Mains power enters a clinic table through a fused, switched inlet at the rear of its base. This part holds the inlet and shelters its connections. 24 a year.

Datum: centre of the floor; y points to the rear, z up.

- It stands in a metal channel 74 mm wide inside, whose sides rise 37 mm above its floor. M4 screws come at (22, -28) and (-22, 28), and an M4 earth stud rises from the channel at (0, -12).
- A separate cover closes the top and both long sides. Inside it is 68 mm wide, 68 mm high and 120 mm long; its M4 screws come down at y = ±47.
- Inlet, facing rearward: opening 27.5 x 47.5 mm high, centred 34 mm up, with M3 screws at ±20 mm. It reaches 32 mm inward.
- An M16 cable gland faces forward at x = -14, z = 22.
- 120 V; all metal that can be touched must be earthed. Plugging in pushes with up to 60 N.

The cover supplies the top and long sides, so the box needs only a floor, two end walls and something to screw the cover to. A single 2 mm strip of 5052, 64 mm wide, gives all of these with four bends. It leaves 2 mm a side inside the cover.

Each end wall turns inward at the top by 20 mm. These returns carry the cover's nuts at ±47 mm and stiffen the walls against the plug. Between them 80 mm stays open, and both sides are open above the channel's 37 mm, so a fitter can reach the terminals with the cover off.

Two millimetres is enough for pressed-in nuts: M3 for the inlet and M4 for the cover. Neither then needs a loose nut near live terminals.

The laser cuts every opening before bending, and the returns are bent before the walls. The powder coat is masked round the earth stud, so that bare metal meets the earth terminal.

The model, in build123d:

```python
"""Inlet box. Holds the fused inlet, and stands over the channel's earth stud."""

import math
from typing import NamedTuple
from build123d import *

LEFT = (-1, 0, 0)
BACK = (0, 1, 0)
FRONT = (0, -1, 0)
UP = (0, 0, 1)
DOWN = (0, 0, -1)
BOTH = (-1, 1)
ON = (Align.CENTER, Align.CENTER, Align.MIN)
PITCH = {3: 0.5, 4: 0.7, 5: 0.8, 6: 1, 8: 1.25, 12: 1.75}
CLEAR = {3: 3.4, 4: 4.5, 5: 5.5, 6: 6.6, 8: 9, 12: 13}
CLINCH = {3: (4.2, 6.3, 1.5), 4: (5.4, 7.9, 2)}  # self-clinching nut: shank, body, height
DRILL_POINT = 118
LEAD_IN = 0.4
INLET_BOX_SIZE, INLET_BOX_RETURN, INLET_BOX_BOLTS, COVER_BOLT = (64, 120, 68), 20, [(22, -28), (-22, 28)], 47  # stands in the channel
INLET_CUT, INLET_BOLT = (27.5, 47.5), 20  # IEC 60320 C14
BASE_EARTH, BASE_GLAND, CABLE_GLAND_HOLE = (0, -12), (-14, 22), 16.2  # the gland's place is x and z on the box's front wall
SHEET_T = 2


class Bore(NamedTuple):
    """A hole from its mouth along a direction. Kinds: drill, tap, ream, flat (a flat floor), seat (a close fit with a flat floor), sink."""
    at: tuple
    along: tuple
    d: float
    depth: float
    kind: str = "drill"
    blind: bool = False
    pitch: float = 0

    @property
    def pilot(self):
        """Diameter and depth of the drill that goes first."""
        if self.kind == "tap":
            return round(self.d - self.pitch + 0.01, 1), self.depth + 3 * self.pitch * self.blind
        if self.kind == "ream":
            return round(self.d - 0.2, 1), self.depth + 1 * self.blind
        return self.d, self.depth


def bores(mouths, along, d, depth, kind="drill", blind=False, pitch=0):
    return [Bore(tuple(at), along, d, depth, kind, blind, pitch or (PITCH[d] if kind == "tap" else 0)) for at in mouths]


def cut(holes):
    """Cuts the holes in the part that is being built; close fits get their lead-in."""
    for hole in holes:
        with Locations(Plane(hole.at, z_dir=hole.along)):
            if hole.kind == "sink":
                Cone(hole.d / 2, 0, hole.depth, align=ON, mode=Mode.SUBTRACT)
                continue
            Cylinder(hole.d / 2, hole.depth, align=ON, mode=Mode.SUBTRACT)
            if hole.kind in ("ream", "seat"):
                Cone(hole.d / 2 + LEAD_IN, hole.d / 2 - LEAD_IN, 2 * LEAD_IN, align=ON, mode=Mode.SUBTRACT)
            if hole.blind:
                d, depth = hole.pilot
                Cylinder(d / 2, depth, align=ON, mode=Mode.SUBTRACT)
                with Locations((0, 0, depth)):
                    Cone(d / 2, 0, d / 2 / math.tan(math.radians(DRILL_POINT / 2)), align=ON, mode=Mode.SUBTRACT)


def level(spots, z=0):
    return [(x, y, z) for x, y in spots]


def outline(points, plane=Plane.XY):
    """A closed sketch through (x, y) or (x, y, corner radius)."""
    with BuildSketch(plane) as shape:
        with BuildLine():
            Polyline([p[:2] for p in points], close=True)
        make_face()
        for x, y, r in (p for p in points if len(p) > 2 and p[2]):
            fillet(shape.vertices().sort_by_distance((x, y, 0))[0], r)
    return shape.sketch


def strip(points, t, r, plane):
    """The section of a bent sheet of thickness t about a middle line with square bends of inside radius r."""
    ways = [(Vector(b) - Vector(a)).normalized() for a, b in zip(points, points[1:])]
    sides = {1: [], -1: []}
    for k, point in enumerate(points):
        before, after = ways[max(k - 1, 0)], ways[min(k, len(ways) - 1)]
        turn = round(before.cross(after).Z)
        across = Vector(-before.Y, before.X) + (Vector(-after.Y, after.X) if turn else Vector())
        for side, edge in sides.items():
            p = Vector(point) + across * (side * t / 2)
            edge.append((p.X, p.Y, (r if turn == side else r + t) if turn else 0))
    return outline(sides[1] + sides[-1][::-1], plane)


INLET_BOX_X, INLET_BOX_Y, INLET_BOX_H = INLET_BOX_SIZE[0] / 2, INLET_BOX_SIZE[1] / 2, INLET_BOX_SIZE[2]
INLET_BOX_HALF = [(INLET_BOX_Y - SHEET_T / 2, SHEET_T / 2), (INLET_BOX_Y - SHEET_T / 2, INLET_BOX_H - SHEET_T / 2), (INLET_BOX_Y - INLET_BOX_RETURN, INLET_BOX_H - SHEET_T / 2)]
INLET_BOX_LINE = [(-y, z) for y, z in INLET_BOX_HALF[::-1]] + INLET_BOX_HALF
INLET_WALL, BASE_GLAND_AT = Plane((0, INLET_BOX_Y, INLET_BOX_H / 2), LEFT, BACK), (BASE_GLAND[0], -INLET_BOX_Y, BASE_GLAND[1])
INLET_SPOTS, COVER_SPOTS = [(s * INLET_BOLT, INLET_BOX_Y, INLET_BOX_H / 2) for s in BOTH], [(0, s * COVER_BOLT, INLET_BOX_H) for s in BOTH]

with BuildPart() as box:
    extrude(strip(INLET_BOX_LINE, SHEET_T, SHEET_T, Plane.YZ), INLET_BOX_X, both=True)
    with BuildSketch(INLET_WALL):
        RectangleRounded(*INLET_CUT, 1)
    extrude(amount=-SHEET_T, mode=Mode.SUBTRACT)
    cut(bores(INLET_SPOTS, FRONT, CLINCH[3][0], SHEET_T) + bores([BASE_GLAND_AT], BACK, CABLE_GLAND_HOLE, SHEET_T) + bores(COVER_SPOTS, DOWN, CLINCH[4][0], SHEET_T)
        + bores(level([*INLET_BOX_BOLTS, BASE_EARTH]), UP, CLEAR[4], SHEET_T))

result = box.part
```
